Two vertical posts form the front corners of a clean-air cabinet's head, the box that holds its fan. Each joins the front and side sheets of the head and passes its weight down to a sloping post.

Heights are from the cabinet's base, depths from its front edge.
- The sloping post is a 30 mm square steel tube, 1.5 mm thick, leaning back 11.1 degrees. Its centreline meets this post's at 483.5 mm height and 110 mm depth.
- A 1.2 mm steel cap closes the top; its upper face is at 860 mm.
- The front sheet is flush with the post's front face, at 95 mm depth, and meets its inward side.
- The side wall's outer and inner sheets, 30 mm apart over their outsides, meet its rear face at 125 mm.

All sheets are 1.2 mm steel. The post carries at most 245 N, a quarter of 100 kg. The outside is wiped with water. Order quantity is 2,000 a year, left and right.

The side wall is 30 mm thick and the post below is 30 mm square, so a 30 x 1.5 mm square steel tube brings every outer face flush. It also gives the thin sheets a straight, stiff edge to be welded to. Strength is no issue: 245 / 171 = 1.4 MPa in compression.

The lower end is sawn at 5.5 degrees, half the lean of the sloping post, which is cut to match. On that plane the two tubes have the same outline, so their walls meet all round. A level cut would show the leaning tube longer from front to back than this one.

The upper end is square and stops 1.2 mm short of the top, which leaves the cap's thickness. The centreline length is then 860 - 1.2 - 483.5 = 375.3 mm.

There are no holes, and the post is the same on its left and right, so one part serves both corners. It is powder-coated with the welded cabinet.

CAD program (CadQuery, mm):

```python
"""Head post, drawn lying down: +X is up and +Y is toward the cabinet's front.

The origin is the lower end of the centreline, at 483.5 mm height and 110 mm depth.
"""

import cadquery as cq
from math import atan, cos, degrees, radians, sin, tan

TUBE, WALL, TUBE_R = 30, 1.5, 1.5  # square tube
T = 1.2
HALF = TUBE / 2
STAND_H = 555
Z_STAND = 110
CABINET_H = 860
HEAD_H = 375
SETBACK = 95
Z_BASE = Z_STAND + STAND_H
Z_TOP = Z_BASE + CABINET_H
Z_HEAD = Z_TOP - HEAD_H
LEAN = degrees(atan(SETBACK / (Z_HEAD - Z_BASE)))
SIN = sin(radians(LEAN))
COS = cos(radians(LEAN))
POST_L = (SETBACK + HALF - HALF / COS) / SIN
start = 0
end = CABINET_H - T - POST_L * COS
mitres = (LEAN / 2, 0)

piece = (
    cq.Workplane("YZ", origin=(start - TUBE, 0, 0))
    .rect(TUBE, TUBE)
    .extrude(end - start + 2 * TUBE)
    .edges("|X")
    .fillet(TUBE_R)
    .faces(">X")
    .workplane(origin=(0, 0, 0))
    .rect(TUBE - 2 * WALL, TUBE - 2 * WALL)
    .cutThruAll()
)

# side view between the two mitres
start_run = TUBE * tan(radians(mitres[0]))
end_run = TUBE * tan(radians(mitres[1]))
between = (
    cq.Workplane("XY")
    .polyline([
        (start - start_run, -TUBE),
        (end - end_run, -TUBE),
        (end + end_run, TUBE),
        (start + start_run, TUBE),
    ])
    .close()
    .extrude(TUBE, both=True)
)

result = piece.intersect(between)
```
